Five dart barrels turn together in a toy robot's forearm; design them as one drum body, 60,000 a year. Zero is the plane in which the catches hold a dart's neck. Forward is toward the muzzle.

Darts have a 5 mm stem and are pushed in by hand. The catches belong to a wheel that comes on from the front. It has five 9 mm holes on a 9.2 mm radius, and its floor's inner face is 14.7 mm forward. It is held by one central 2.6 mm screw. Each catch's hook enters a barrel from outside, is up to 2.5 mm wide, and comes within 1.7 mm of the barrel's axis.

Behind each dart a striker with a 6 mm head, pushed by a 5.8 mm spring, must come to rest 0.5 mm behind zero. The springs' cover closes the rear, 24.3 mm back. A stem drives the drum from there, with up to 0.12 N m. Where it enters it is 5.55 mm thick with flats 3.85 apart; it reaches 12.6 mm in and narrows by 0.6° a side. Each passing barrel must lift a switch lever by 2.5 mm, 16 mm back.

Pulled from both ends, a bore can step wherever it widens outward, and the striker needs just one step. The cluster is moulded in ABS and parts at that step, 0.5 mm behind the hooks.

In front the bore is 5.3 mm for the dart. Behind it is 6.3 mm for striker and spring, and the ledge between them stops the striker's head. Both bores widen outward for draft.

Each barrel has a slit, 2.7 mm wide at the step, for the hook. It runs on to the mouth, so the core can pull it without a slide and the catch wheel can slide on from the front.

The barrels are about 9.1 mm thick at the step and stand 1.7 mm apart there. A core joins them behind the step. Left as separate lobes, they lift the switch lever and let it fall between them. The core has a flatted socket, slightly smaller than the drive stem, for a press fit. A central post in front takes the wheel's screw.

The model, in CadQuery:

```python
"""Barrel cluster. Each barrel is slit from its mouth up to the hook. Above the step lie the striker and its spring.

The drum turns about the z axis, and z runs to the rear. The brief's zero is at z = -90.5."""

import math
import cadquery as cq

BARRELS = 5
WALL = 1.8
DRAFT = 0.6
RUN = 0.15
PILOT_D = 2.15
BOSS_D = 5.4
TT_SHAFT = 5.4
TT_FLAT = 3.7
DRUM_R = 18
DRUM_FACE = -107
BARREL_R, BARREL_D, BARREL_END, BARREL_SLIT = 9.2, 8.6, -116, 2.7
DART_D = 5
STRIKER_SEAT = -90
STRIKER_D = 6
BREECH_Z = -66.2


def tan(degrees):
    return math.tan(math.radians(degrees))


def prism(u0, u1, v0, v1, w0, w1, draft=DRAFT):
    """The oblong drawn from w0 to w1. It narrows on the way by the draft, or widens if that is negative."""
    grow = -2 * abs(w1 - w0) * tan(draft)
    return (
        cq.Workplane("XY", origin=((u0 + u1) / 2, (v0 + v1) / 2, w0))
        .rect(u1 - u0, v1 - v0)
        .workplane(offset=w1 - w0)
        .rect(u1 - u0 + grow, v1 - v0 + grow)
        .loft(ruled=True)
    )


def post(diameter, w0, w1, draft=DRAFT):
    """A round post or hole, of that diameter at w0, that narrows toward w1 by the draft."""
    length = abs(w1 - w0)
    return cq.Workplane(
        obj=cq.Solid.makeCone(
            diameter / 2,
            diameter / 2 - length * tan(draft),
            length,
            cq.Vector(0, 0, w0),
            cq.Vector(0, 0, math.copysign(1, w1 - w0)),
        )
    )


def flatted(w0, w1, grow=0):
    """A round section with two flats, for the drive stem's socket."""
    flat = TT_FLAT / 2 + grow
    return post(TT_SHAFT + 2 * grow, w0, w1).intersect(prism(-flat, flat, -TT_SHAFT, TT_SHAFT, w0, w1))


DRUM_FLOOR = DRUM_FACE + WALL
BARREL_WAIST = BARREL_D + 2 * (STRIKER_SEAT - BARREL_END) * tan(DRAFT)


def at_each_barrel(body):
    return (
        cq.Workplane("XY")
        .polarArray(BARREL_R, -90, 360, BARRELS)
        .eachpoint(lambda loc: body.val().moved(loc))
    )


deep = BREECH_Z - STRIKER_SEAT - WALL

result = (
    post(11.4, STRIKER_SEAT, BREECH_Z)
    .union(post(BOSS_D, DRUM_FLOOR, STRIKER_SEAT, -DRAFT))
    .union(at_each_barrel(post(BARREL_WAIST, STRIKER_SEAT, BREECH_Z)))
    .union(at_each_barrel(post(BARREL_WAIST, STRIKER_SEAT, BARREL_END)))
    .cut(at_each_barrel(post(DART_D + 2 * RUN, STRIKER_SEAT, BARREL_END - 1, -DRAFT)))
    .cut(at_each_barrel(post(STRIKER_D + 2 * RUN, STRIKER_SEAT, BREECH_Z + 1, -DRAFT)))
    .cut(at_each_barrel(prism(0, DRUM_R - BARREL_R, -BARREL_SLIT / 2, BARREL_SLIT / 2, STRIKER_SEAT, BARREL_END - 1, -DRAFT)))
    .cut(post(PILOT_D, DRUM_FLOOR - 0.1, STRIKER_SEAT - 0.5))
    .cut(flatted(BREECH_Z, BREECH_Z - deep, 0.05))
)
```
